On the back of a welding clamp, a plastic housing has a pocket with a circuit board cast in resin, and this part shields it from spatter and knocks. It is held by one M5 button-head screw, head 9.5 mm across; from the screw's axis the housing's flat face runs 31.5 mm to each side and 6.5 mm down, and a ledge overhangs it from 16.5 mm up. The pocket opens from 4 mm below the screw to 16.1 mm above it, up to 29 mm to the left and 25 mm to the right, and a connector's recess runs from 28 mm to the right edge, with the resin 0.2 mm below the face; 2,000 are needed a year.

The resin already seals the electronics, so this needs neither a gasket nor a formed rim. A flat plate is enough: 63 × 22.8 mm, covering the face from side to side.

One screw leaves it free to turn, and the ledge prevents that. The top edge is 16.3 mm above the screw, so it lies 0.2 mm under the ledge, and the long edge touches after a fraction of a degree. The hole is 5.5 mm, which lets the plate settle under the ledge before the screw is tightened.

I use 1.5 mm 5052-H32 aluminium, laser cut and anodised. It doesn't rust, and spatter that would mark or melt plastic meets metal first. The corners are rounded 1 mm for the fitter's hands.

The part in CadQuery (millimetres):

```python
"""Blanking plate."""

import cadquery as cq

NOTCH_LOW = 8.5
FLANGE_X = 31.5
LEDGE_LOW = 31.5
PLATE_SCREW_H = 15
PLATE_T = 1.5
PLATE_HOLE = 5.5

PLATE_LOW = NOTCH_LOW - PLATE_SCREW_H
PLATE_HIGH = LEDGE_LOW - 0.2 - PLATE_SCREW_H

result = (
    cq.Workplane("XY")
    .center(0, (PLATE_LOW + PLATE_HIGH) / 2)
    .rect(2 * FLANGE_X, PLATE_HIGH - PLATE_LOW)
    .extrude(PLATE_T)
    .edges("|Z")
    .fillet(1)
    .cut(cq.Workplane("XY").circle(PLATE_HOLE / 2).extrude(PLATE_T))
)
```
